- Holds a stepper motor in line with a drive screw, and carries the fixed shaft of a gear between them. Datum: the end face of the drive bed, x = 0, with the motor on the +x side; bench z = 0; screw axis y = 0, z = 22.
- Motor: NEMA 17, 42.3 mm square, 22 mm pilot 2 mm high, four M3 threads 4.5 deep on a 31 mm square. Its shaft is 20 mm long and carries a pinion 18 mm across, which must mesh from x = -4.6 to -0.4.
- Drive bed: M4 threads at y = ±25.5, z = 7; 3 mm dowels standing out 5 mm at y = ±21, z = 3.5.
- Gear shaft: 6 mm pin, 40 long, at y = 18.3, z = 26.7, reaching to x = -25. Side load up to 98 N at x = -18.5.
- Sensor leads pass at y = -29.5, z = 21 in a grommet for a 12 mm hole and a 1.5 mm panel, with 16 mm flanges.
- Height limit 50 mm, width limit 105 mm.
- Motor torque up to 0.44 N m. Quantity: 400 a year.

The plate sets the gears' centre distance, so motor pilot and gear shaft sit in one piece. It is milled from 6061-T6 and anodised.

It is 15 mm thick. The motor shaft then stands 5 mm out of the far side, where the pinion must mesh, and the 6 mm pin is gripped over 2.5 diameters. The pin's bore is 0.015 mm tight. At the plate's face the pin sees 98 × 18.5 = 1,810 N mm, or about 85 MPa.

The 22.05 mm pilot bore goes right through, so the motor goes in and out with its pinion on. The motor screws enter from the bed side. Their 7 mm counterbores leave 8 mm of plate, and M3 x 12 screws reach 4 mm into the motor. The M4 screws to the bed enter from the motor side, just outside the motor's body, so the plate comes off with the motor on it.

At the grommet, recesses from both faces leave a 1.5 mm web. The plate is 80 mm wide and 44 mm high.

The model, in build123d:

```python
"""Motor plate. The drive bed's end face, x = 0 in the brief, lies at x = 104 here; y and z are as in the brief."""

import math
from build123d import *

CLEARANCE = {2.5: 2.7, 3: 3.4, 4: 4.5, 6: 6.6}
HEAD_BORE = {3: 6.5, 4: 8, 6: 11}
LEAD_IN = 0.3
EDGE = 0.5
REAM_ROOM = 0.5
PLATE_WIDTH = 80
AXIS_Z = 22
BOX_X = (68.5, 104)
PLATE_SCREW = (25.5, 7)
PLATE_DOWEL = (21, 3.5)  # clear of the motor screws
DOWEL_D = 3
DOWEL_DEPTH = 5.5
DOWEL_SLIP = 0.03
DOWEL_PRESS = 0.015
MOTOR_PLATE_THICKNESS = 15
MOTOR_PLATE_HEIGHT = 44
MOTOR_PLATE_CORNER = 1
MOTOR_PLATE_BORE_DEPTH = 7
MOTOR_X = BOX_X[1] + MOTOR_PLATE_THICKNESS
MOTOR_SQUARE = 31
MOTOR_PILOT = (22, 2)
MOTOR_PILOT_PLAY = 0.05
MODULE = 0.6
PINION_TEETH = 28  # on the motor
CLUSTER_TEETH = (35, 18)
CENTRE_DISTANCE = MODULE * (PINION_TEETH + CLUSTER_TEETH[0]) / 2
LAYSHAFT_ANGLE = 2.5 * 360 / (PINION_TEETH + CLUSTER_TEETH[0])  # degrees above level; it puts the gear shaft at y = 18.3, z = 26.7
LAYSHAFT_AT = (CENTRE_DISTANCE * math.cos(math.radians(LAYSHAFT_ANGLE)), AXIS_Z + CENTRE_DISTANCE * math.sin(math.radians(LAYSHAFT_ANGLE)))
LAYSHAFT_D = 6  # ISO 8734
GROMMET = (12, 1.5, 8, 16, 2)  # hole, panel, bore, flange diameter, flange thickness; the sensor plug passes through it
GROMMET_RECESS = (17, 2)
GROMMET_AT = (-29.5, 21)


def square(side):
    return [(x * side / 2, y * side / 2) for x, y in ((-1, -1), (1, -1), (1, 1), (-1, 1))]


def pair(y, z):
    return [(-y, z), (y, z)]


def facing(direction, *points):
    """Places on a face whose outward normal is direction."""
    return Locations(*[Plane(origin=p, z_dir=direction).location for p in points])


def outline(corners, plane=Plane.XY):
    """A closed outline from (x, y, corner radius)."""
    with BuildSketch(plane) as sketch:
        Polygon(*[c[:2] for c in corners], align=None)
        for x, y, radius in corners:
            if radius:
                fillet(sketch.vertices().sort_by_distance((x, y, 0))[0], radius)
    return sketch.sketch


def seat(diameter, depth):
    Hole(diameter / 2, depth)
    Cone(diameter / 2, diameter / 2 + LEAD_IN, LEAD_IN, align=(Align.CENTER, Align.CENTER, Align.MAX), mode=Mode.SUBTRACT)


def reamer_drill(diameter):
    return round(diameter - 0.2, 1)


def reamed(diameter, depth):
    seat(diameter, depth)
    Hole(reamer_drill(diameter) / 2, depth + REAM_ROOM)


def rectangle(xs, ys, radius=0):
    return [(xs[0], ys[0], radius), (xs[1], ys[0], radius), (xs[1], ys[1], radius), (xs[0], ys[1], radius)]


MOTOR_PLATE_OUTLINE = rectangle((-PLATE_WIDTH / 2, PLATE_WIDTH / 2), (0, MOTOR_PLATE_HEIGHT), MOTOR_PLATE_CORNER)
GROMMET_X = MOTOR_X - GROMMET_RECESS[1]

with BuildPart() as plate:
    extrude(outline(MOTOR_PLATE_OUTLINE, Plane.YZ.offset(BOX_X[1])), MOTOR_PLATE_THICKNESS, dir=(1, 0, 0))
    chamfer(plate.faces().filter_by(Axis.X).edges(), EDGE)
    with facing((1, 0, 0), (MOTOR_X, 0, AXIS_Z)):  # NEMA 17 pilot
        seat(MOTOR_PILOT[0] + MOTOR_PILOT_PLAY, MOTOR_PLATE_THICKNESS)
    with facing((-1, 0, 0), *[(BOX_X[1], y, AXIS_Z + z) for y, z in square(MOTOR_SQUARE)]):
        CounterBoreHole(CLEARANCE[3] / 2, HEAD_BORE[3] / 2, MOTOR_PLATE_BORE_DEPTH, MOTOR_PLATE_THICKNESS)
    with facing((1, 0, 0), *[(MOTOR_X, y, z) for y, z in pair(*PLATE_SCREW)]):
        CounterBoreHole(CLEARANCE[4] / 2, HEAD_BORE[4] / 2, MOTOR_PLATE_BORE_DEPTH, MOTOR_PLATE_THICKNESS)
    with facing((-1, 0, 0), *[(BOX_X[1], y, z) for y, z in pair(*PLATE_DOWEL)]):
        reamed(DOWEL_D + DOWEL_SLIP, DOWEL_DEPTH)
    for side, x in ((-1, BOX_X[1]), (1, MOTOR_X)):
        with facing((side, 0, 0), (x, *LAYSHAFT_AT)):
            seat(LAYSHAFT_D - DOWEL_PRESS, MOTOR_PLATE_THICKNESS / 2)
    with facing((1, 0, 0), (MOTOR_X, *GROMMET_AT)):
        CounterBoreHole(GROMMET[0] / 2, GROMMET_RECESS[0] / 2, GROMMET_RECESS[1], MOTOR_PLATE_THICKNESS)
    with facing((-1, 0, 0), (BOX_X[1], *GROMMET_AT)):
        Hole(GROMMET_RECESS[0] / 2, GROMMET_X - GROMMET[1] - BOX_X[1])

result = plate.part
```
